Tread for a driven robot wheel, permanently joined to an aluminium rim. The robot steers by driving its two wheels at different speeds, so the tread also scrubs as it turns on the spot.

Measured from the wheel's axis and the middle of its width, the rim's seat is 130 mm in diameter and 45 mm wide, primed and knurled. It has two grooves, 5 mm wide and 2 mm deep, centred at ±10 mm. The axle must sit 75 mm above the floor. Each wheel carries up to 1,050 N, runs at up to 1.6 m/s on smooth indoor floors with 5 mm sills, and passes 51 N·m at peak. Quantity: 600 a year.

Grip, wear and a lasting joint to the rim decide this part. TPU resists scrubbing and can be injected straight round the rim, so it fills the grooves and knurl and needs no separate fitting.

It is 10 mm thick at the middle, which makes the 150 mm wheel. The surface is crowned by 0.5 mm, an arc of about 506 mm radius. The middle therefore meets the floor first, which keeps the edges from dragging hardest in a turn on the spot. The crown also falls away to both sides, so a mould parted at the middle releases both halves. The outer edges are rounded to 2 mm.

The two ribs in the grooves hold it sideways. Peak torque puts only 51,000 / 65 / (2π · 65 · 45) = 0.04 MPa of shear on the seat, which the bond and knurl share.

CAD program (build123d, mm):

```python
"""Tyre."""

from build123d import *

WHEEL_D = 150
WHEEL_W = 45
TREAD_T = 10
TREAD_CROWN = 0.5
TREAD_EDGE = 2
TREAD_KEY_W, TREAD_KEY_DEEP, TREAD_KEY_Z = 5, 2, 10  # two grooves hold the tread sideways, and a knurl takes the torque
SIDES = (1, -1)


def tread_keys():
    with BuildSketch() as keys:
        with Locations([(WHEEL_D / 2 - TREAD_T, s * TREAD_KEY_Z) for s in SIDES]):
            Rectangle(2 * TREAD_KEY_DEEP, TREAD_KEY_W)
    return keys.sketch


r, half = WHEEL_D / 2, WHEEL_W / 2
with BuildPart() as tyre:
    with BuildSketch(Plane.XZ) as section:
        with BuildLine():
            Polyline((r - TREAD_CROWN, half), (r - TREAD_T, half), (r - TREAD_T, -half), (r - TREAD_CROWN, -half))
            ThreePointArc((r - TREAD_CROWN, -half), (r, 0), (r - TREAD_CROWN, half))
        make_face()
        fillet(section.vertices().group_by(Axis.X)[-1], TREAD_EDGE)
        add(tread_keys())
    revolve()

result = tyre.part
```
